- What it is: the right side shell of a small aircraft's fuselage, joined to its left counterpart on the centre plane and to plywood frames inside.
- Datum: y aft from the spinner's tip, z up from the thrust line.
- Ends: the nose at y = 262 (half width 106), the stern post at y = 1160 (half width 19).
- Contents: a payload frame 152 wide at y = 308, and a fuel cell 120 wide from y = 574 to 824.
- Above: a wing of 300 chord, leading edge at y = 530, z = 106, set at 6.3°; covers before and behind it.
- Below: a belly panel under z = -70, back to y = 446.
- Sockets at y = 496: two of 22.7 × 11.7 at z = 34 and 8, one of 14.7 × 8.7 at z = -14. A gas outlet with a 6.2 stem leaves the belly at x = -64, y = 512.
- At the vents: a grille bonded into each of the three windows, 2.4 cm² open in all; inside, a rail under the wing that covers the top slit.
- At least 18 cm² of air openings.
- 100 a year; rain and sun.

Splitting the pod on its centre plane gives a shell open along one whole side, so frames and equipment supports can be built first and closed in last. It also suits forming: the section leans 2° from the seam, which lets the ABS leave the tool. The wall is 1.6 mm; the frames inside hold the shape. Grey paint keeps the sun off the ABS, which would turn brittle in it.

At its widest the half reaches 110 mm from the centre, which leaves room beside the 152 mm payload frame. Behind the fuel cell it tapers to the stern post.

The openings are routed after forming. One long cut-out along the top takes the front cover, the wing and the rear cover, with a notch for the front wing bolt's boss. Three vent windows and four slits take about 21 cm² out of the shell, but far less is free for air. The grilles leave 2.4 cm² of the windows open and the rail covers the top slit, so they give 2.4 + 1.7 = 4.1 cm², 14 short of the 18 needed. Larger windows would need new grilles, so ten clear slits of 40 × 4 mm beside the fuel cell add 15.7 cm² instead: 4.1 + 15.7 = 19.8 cm². They lie under the wing, which keeps falling rain off them, and over 30 mm from the fuel cell. The model doesn't include the grilles. The three socket windows leave 0.15 mm all round the sockets for glue, and a 6.5 mm hole takes the gas outlet.

The model, in build123d:

```python
"""Right pod half."""

import functools
import math
from build123d import *

POD_SEAM = 0.08
POD = ((94, 28, -28, 28, 0, 2, 2), (110, 40, -42, 41, 0, 2, 2), (135, 58, -60, 58, 0, 2.1, 2.1), (180, 83, -83, 82, 0, 2.2, 2.2),
       (262, 106, -101, 103, 0, 2.5, 2.3), (340, 110, -104, 108, 0, 3, 2.4), (450, 109, -104, 107, 5, 3.7, 2.4), (600, 104, -103, 102, 14, 5, 2.3),
       (780, 93, -100, 96, 20, 4.8, 2.2), (860, 82, -90, 88, 20, 3.8, 2.1), (940, 68, -82, 74, 18, 3.2, 2), (1050, 45, -81, 49, 11, 2.8, 2),
       (1110, 31, -81, 33, 4, 2.5, 2.2), (1160, 19, -80, 20, 0, 2.5, 2.4))
HATCH = ((259, 15, 70, 97, 90, 2, 2), (267, 29, 70, 106, 90, 2, 2), (275, 40, 70, 115, 90, 2.3, 2), (287, 53, 70, 124, 90, 2.6, 2), (310, 67.5, 70, 135, 90, 2.8, 2),
         (360, 77.5, 70, 147, 90, 3.2, 2), (440, 81.5, 70, 153, 90, 3.6, 2), (520, 82.5, 70, 147, 90, 4, 2), (596, 78.5, 70, 126, 90, 4.3, 2), (620, 76, 70, 118, 90, 4.3, 2))
DECK_LINE = ((250, 109), (275, 101), (287, 98), (310, 95), (360, 93), (440, 94), (520, 95))  # y, z where the hatch meets the pod
DRAFT = 2  # the pod halves lean this much from their seam, and the hatch from its rim
SHELL = 1.6
NOSE_JOINT = 262
STERN_JOINT = 1160
REAR_COVER = (780, 1060, 35)  # front y, rear y, z of its lower edge at the rear
TRIM_R = 10  # inside corners of the routed edges
BELLY = (190, 446, -70)  # the belly panel: front y, rear y, z of its upper edge
SIDE_VENT = ((373, 19), (406, 19), (397, -1), (405, -23), (401, -29), (371, -26), (380, -7))
LOWER_VENT = ((370.5, -30), (399, -33), (392, -44), (368, -45))
WING_VENT = ((568, 74), (588, 70), (587, 53), (563, 43), (573, 61))
WING_LOUVRE = (603, 18, 3.3, (52, 57.5, 63, 68.5))  # middle y, length, width and heights of its slits
CELL_LOUVRE = (660, 40, 4, range(-32, 41, 8))  # the same for the ten clear slits beside the fuel cell, 15.7 cm² in all
ANTENNA_AT, RELIEF_AT = (22, 512), (-64, 512)  # x, y
SOCKET_Y = 496
MAIN_AT, ARMING_AT, CHARGE_AT = (34, 23, 12), (8, 23, 12), (-14, 15, 9)  # z, length and height of their windows
ROOT_CHORD = 300
WING_AT, INCIDENCE = (530, 106), 6.3  # y, z of the leading edge
WING_FOIL = (0.12, 0.03, 0.8)  # thickness, camber, half the trailing edge
WING_BOLTS = ((84, 62, 25.4, -12.2), (78, 244, 14, -5.2))  # x, y, top and bottom of the boss


def block(x0, x1, y0, y1, z0, z1, mode=Mode.ADD):
    add(Solid.make_box(abs(x1 - x0), abs(y1 - y0), abs(z1 - z0), Plane((min(x0, x1), min(y0, y1), min(z0, z1)))), mode=mode)


def boss(d, start, end, mode=Mode.ADD):
    way = Vector(end) - Vector(start)
    add(Solid.make_cylinder(d / 2, way.length, Plane(start, z_dir=way)), mode=mode)


def bore(d, start, end):
    boss(d, start, end, Mode.SUBTRACT)


def along(place, distance):
    """The point so far along a seat's axis."""
    return (place * Pos(0, 0, distance)).position


def seat(at, way):
    return Plane(at, z_dir=way).location


def outline(points, radius=0):
    with BuildSketch() as sketch:
        with BuildLine():
            Polyline(*points, close=True)
        make_face()
        if radius:
            fillet(sketch.vertices(), radius)
    face = sketch.face()
    return face if face.normal_at().Z > 0 else -face


def oblong(u, v, length, width, radius):
    return outline([(u + i * length / 2, v + j * width / 2) for i, j in ((-1, -1), (1, -1), (1, 1), (-1, 1))], radius)


def disc(x, y, d):
    return Face(Wire.make_circle(d / 2, Plane((x, y, 0), x_dir=(0, -1, 0))))


def prism(face, plane, start, end):
    """A flat shape laid on a plane, and drawn along the plane's normal."""
    return Solid.extrude(plane.offset(start) * face, plane.z_dir * (end - start))


def mirrored(left):
    with BuildPart() as part:
        add(left)
        mirror(about=Plane.YZ, mode=Mode.REPLACE)
    return part.part


def hit(shape, start, way):
    """The seat where a line first meets a shape, facing back along the normal."""
    point, normal = min(shape.find_intersection_points(Axis(start, way)), key=lambda p: (p[0] - Vector(start)).length)
    return seat(point, normal if normal.dot(Vector(way)) < 0 else -normal)


@functools.cache
def faired(rows, y):
    """The row at y, on curves that pass through the given rows and never overshoot them."""
    rates = [[(v - u) / (b[0] - a[0]) for u, v in zip(a, b)] for a, b in zip(rows, rows[1:])]
    slopes = [rates[0], *([2 * p * q / (p + q) if p * q > 0 else 0 for p, q in zip(a, b)] for a, b in zip(rates, rates[1:])), rates[-1]]
    k = min(max(sum(row[0] <= y for row in rows) - 1, 0), len(rows) - 2)
    h = rows[k + 1][0] - rows[k][0]
    t = (y - rows[k][0]) / h
    return [(1 + 2 * t) * (1 - t) ** 2 * a + t * (1 - t) ** 2 * h * p + t * t * (3 - 2 * t) * b + t * t * (t - 1) * h * q
            for a, b, p, q in zip(rows[k], rows[k + 1], slopes[k], slopes[k + 1])]


def skin_point(rows, y, angle):
    """x, z on the left side; the angle runs from -90 at the keel to 90 at the crown."""
    _, half, keel, crown, widest, above, below = faired(rows, y)
    c, s = max(math.cos(math.radians(angle)), 0), math.sin(math.radians(angle))
    depth, n = (crown - widest, above) if s > 0 else (widest - keel, below)
    r = (c ** n + abs(s) ** n) ** (-1 / n)
    lean = math.tan(math.radians(DRAFT)) * r * r * c * s
    return Vector(half * r * c - lean * depth * (rows is HATCH), widest + depth * r * s - lean * half * (rows is POD))


def flank(rows, y, inset=0.0, count=20):
    """Points up the left side of the section at y, one wall further in."""
    points = []
    for k in range(count + 1):
        angle = 180 * k / count - 90
        way = (skin_point(rows, y, min(angle + 0.5, 90)) - skin_point(rows, y, max(angle - 0.5, -90))).normalized()
        out = Vector(way.Y, -way.X) if 0 < k < count else Vector(0, angle / 90)
        slope = (skin_point(rows, y + 0.5, angle) - skin_point(rows, y - 0.5, angle)).dot(out)
        point = skin_point(rows, y, angle) - out * inset * min(math.hypot(1, slope), 2.5)
        points.append((point.X if 0 < k < count else 0, point.Y))
    return points


def section(rows, y, inset=0.0):
    left = flank(rows, y, inset)
    sides = (left, [(-x, z) for x, z in reversed(left)])
    return Face(Wire([Edge.make_spline([Vector(p) for p in side], parameters=list(range(len(side)))) for side in sides]))


def across(y):
    """The plane of a frame whose rear face lies at y."""
    return Plane.XZ.offset(-y)


@functools.cache
def hull(rows, inset=0.0, front=None, rear=None):
    """The body through the rows; the sections stand closer toward its ends."""
    front, rear, count = front or rows[0][0], rear or rows[-1][0], 44 if rows is POD else 18
    stations = [front + (rear - front) * (t - 0.11 * math.sin(2 * math.pi * t)) for t in (k / count for k in range(count + 1))]
    return Solid.make_loft([across(y) * section(rows, y, inset).outer_wire() for y in stations])


def foil_point(foil, chord, u, side, inset=0.0):
    """A point of a four-digit section, from its leading edge; side is 1 above and -1 below."""
    thick, camber, edge = foil

    def point(u):
        half = 5 * thick * (0.2969 * u ** 0.5 - 0.126 * u - 0.3516 * u ** 2 + 0.2843 * u ** 3 - 0.1036 * u ** 4)
        mean = camber / 0.16 * (0.8 * u - u * u) if u < 0.4 else camber / 0.36 * (0.2 + 0.8 * u - u * u)
        return Vector(u * chord, (mean + side * half) * chord + side * edge * u)

    way = (point(u + 1e-5) - point(u - 1e-5)).normalized() if u else Vector(0, side)
    return point(u) + Vector(way.Y, -way.X) * side * inset


WING_IN_POD = Pos(0, *WING_AT) * Rot(-INCIDENCE, 0, 0)


def wing_seat(u, side=-1):
    """y, z of the pod's edge under the wing, or of a cover's edge above it."""
    point = foil_point(WING_FOIL, ROOT_CHORD, u, side, -0.4)
    place = (WING_IN_POD * Pos(0, point.X, point.Y)).position
    return place.Y, place.Z


@functools.cache
def top_opening():
    """Side view of what hatch, wing and rear cover take from the pod."""
    under_wing = [wing_seat(u) for u in (0.03, 0.06, 0.1, 0.2, 0.35, 0.5, 0.75, 1)]
    with BuildSketch() as sketch:
        with BuildLine():
            Polyline((DECK_LINE[0][0], 170), *DECK_LINE, under_wing[0])
            Spline(*under_wing)
            Polyline(under_wing[-1], REAR_COVER[1:], (REAR_COVER[1], 170), (DECK_LINE[0][0], 170))
        make_face()
        fillet(sketch.vertices().sort_by(Axis.Y)[0], TRIM_R)
    return sketch.face()


def belly_opening(gap=0.0):
    with BuildSketch() as opening:
        window(BELLY[0] + gap, BELLY[1] - gap, BELLY[2] - gap, -140, mode=Mode.ADD)
        fillet(opening.vertices().group_by(Axis.X)[-1], TRIM_R - gap)
    return opening.face()


def vent(points, gap=0.0):
    with BuildSketch() as sketch:
        add(outline(points, 2))  # corners rounded for the cutter
        if gap:
            offset(amount=-gap)
    return sketch.face()


def slits(middle, length, width, heights):
    with BuildSketch() as louvre:
        with Locations(*[(middle, z) for z in heights]):
            SlotOverall(length, width)
    return louvre.faces()


def side_windows():
    return [vent(SIDE_VENT), vent(LOWER_VENT), vent(WING_VENT), *slits(*WING_LOUVRE), *slits(*CELL_LOUVRE)]


def socket_windows(grow=0.0):
    return [oblong(SOCKET_Y, z, length + 2 * grow, height + 2 * grow, 2 + grow) for z, length, height in (MAIN_AT, ARMING_AT, CHARGE_AT)]


def sideways(face, lift=0.0, x0=-130, x1=130):
    return Pos(0, 0, lift) * prism(face, Plane.YZ, x0, x1)


def pod_room(inset=SHELL):
    return hull(POD, inset, POD[0][0] + 4)


def bolt_notch():
    """Clears the front wing bolt's boss"""
    at = (WING_IN_POD * Pos(0, WING_BOLTS[0][1], WING_BOLTS[0][3])).position
    return disc(at.Y, at.Z + TRIM_R - 2, 2 * TRIM_R)


@functools.cache
def pod_half():
    with BuildPart() as half:
        add(hull(POD))
        block(POD_SEAM, 130, NOSE_JOINT + POD_SEAM, STERN_JOINT - 1, -130, 130, Mode.INTERSECT)
        add(pod_room(), mode=Mode.SUBTRACT)
        for opening in (top_opening(), bolt_notch(), belly_opening(), *side_windows()):
            add(sideways(opening), mode=Mode.SUBTRACT)
    return half.part


ANTENNA_SEAT, RELIEF_SEAT = (hit(hull(POD), (*at, -200), (0, 0, 1)) for at in (ANTENNA_AT, RELIEF_AT))


def window(x0, x1, y0, y1, radius=0, mode=Mode.SUBTRACT):
    with Locations(((x0 + x1) / 2, (y0 + y1) / 2)):
        if radius:
            RectangleRounded(abs(x1 - x0), abs(y1 - y0), radius, mode=mode)
        else:
            Rectangle(abs(x1 - x0), abs(y1 - y0), mode=mode)


with BuildPart() as half:
    add(mirrored(pod_half()))
    add([sideways(face) for face in socket_windows()], mode=Mode.SUBTRACT)
    bore(6.5, along(RELIEF_SEAT, 3), along(RELIEF_SEAT, -4))

result = half.part
```
